The drive wheel of a garden robot needs a bright trim ring that also keeps the tyre from walking off its rim.

Datum: the wheel's axis, and the outer face of the rim's web as z = 0, outward positive.
- The tyre's lip offers a flat face at z = 12.8, moulded from radius 96 to 100. The tyre's bore is 1.9 mm smaller in radius than the outer end of the rim's barrel, so on the rim the face lies from about radius 98 to 102; the tyre's shoulder surrounds it. The barrel ends behind the lip at z = 10, from radius 102 to 104.5.
- The web is 3 mm thick, with four 4.5 mm holes at radius 85 for screws from behind. The first lies 60° from a cap arm, the others follow every 90°.
- A centre cap has four arms at 90°. Each ends at radius 81, where it is 33 mm wide, and widens to about 50 mm at radius 25. The arms fill the space from z = 9 outward and must come off without touching the ring. Under each arm's end a snap leg goes through the web; its barb reaches radius 81.95 and comes out the same way.
- Side load from the tyre: up to 50 N outward.
- Sunlight, wet grass, scuffs on kerbs.
- 100,000 a year.

ASA keeps its toughness in sunlight and takes silver paint, so the ring is moulded in it, with the visible face and the notches in the cavity.

The outer edge, at radius 101.4, lies flat on the tyre's lip and stops it from moving outward. It covers 3.4 mm of the stretched lip and stays 0.6 mm clear of the tyre's shoulder. An edge at radius 99.5 would suit the lip as moulded, but on the rim it would cover only about 1.5 mm, too little to rely on under the side load. From the edge the face rises gently to radius 71 and turns down to a hem at radius 62, which ends 5 mm above the web. This dished section of about 2 mm is stiffer than a flat washer.

Four notches let the cap's arms through with 0.7 mm to spare, and their walls lean outward by 3°, so the mould releases and the arms lift out freely. The notches' ends stand another 0.5 mm farther out, at radius 82.47 at the ring's underside, so the barbs of the cap's legs pass them with 0.52 mm. Without this the barbs would have only 0.02 mm, less than the moulding tolerance, and could catch under the ring. Outside the notches an unbroken band remains.

Four bosses of 8.5 mm stand on the web at radius 85. A 4 x 12 screw passes the 3 mm web and holds over 9 mm in each, so no screw shows from outside.

CAD program (CadQuery, mm):

```python
"""Wheel ring. z runs outward along the wheel's axis, and the outer face of the rim's web is at z = 188."""

import math
import cadquery as cq

DRAFT = 1
PILOT = 3.2
BOSS = 8.5
WEB_Z = (185, 188)
RING_R, RING_SCREW_R = (62, 101.4), 85    # the edge covers the tyre's lip as stretched on the rim
CAP_R, CAP_Z, CAP_ARM = 81, (197, 210.5), (16.5, 25.5)
BARB_ROOM = 0.5    # the notches' ends stand so much farther out, for the barbs of the cap's legs


def cap_arm(longer=0):
    """The corners of two opposite arms, each made longer at its end."""
    tip, root = CAP_ARM
    end = CAP_R + longer
    half = [(end, tip), (root, root - 0.5), (-root, root - 0.5), (-end, tip)]
    return half + [(x, -y) for x, y in reversed(half)]


r0, r1 = RING_R
ring = (
    cq.Workplane("XZ")
    .polyline([
        (r1, 200.8), (r1 - 0.1, 202.6), (71, 204.5), (r0 + 0.3, 198.5), (r0, 193),
        (r0 + 2, 193), (r0 + 2.3, 197.4), (71.8, 202.2), (96, 200.8),
    ])
    .close()
    .revolve(360, (0, 0, 0), (0, 1, 0))
    .edges(">Z").fillet(2)
    .edges(cq.selectors.RadiusNthSelector(-2)).fillet(0.8)
)

# notches for the cap's arms, with end corners of radius 4 before the 0.7 clearance
notches = (
    cq.Workplane("XY", origin=(0, 0, CAP_Z[0] - 0.5))
    .polyline(cap_arm(BARB_ROOM))
    .close()
    .offset2D(-4)
    .offset2D(4 + 0.7)
    .extrude(206 - (CAP_Z[0] - 0.5), taper=-3)
)
ring = ring.cut(notches).cut(notches.rotate((0, 0, 0), (0, 0, 1), 90))

# screw bosses, BOSS across at their tips
bosses = (
    cq.Workplane("XY", origin=(0, 0, WEB_Z[1]))
    .polarArray(RING_SCREW_R, 60, 360, 4)
    .circle(BOSS / 2)
    .extrude(202.4 - WEB_Z[1], taper=-DRAFT)
)

# cored holes for thread-forming screws, PILOT across at 5 deep
pilots = (
    cq.Workplane("XY", origin=(0, 0, WEB_Z[1] - 1))
    .polarArray(RING_SCREW_R, 60, 360, 4)
    .circle(PILOT / 2 + 5 * math.tan(math.radians(0.6)))
    .extrude(201 - (WEB_Z[1] - 1), taper=0.6)
)

result = ring.union(bosses).cut(pilots)
```
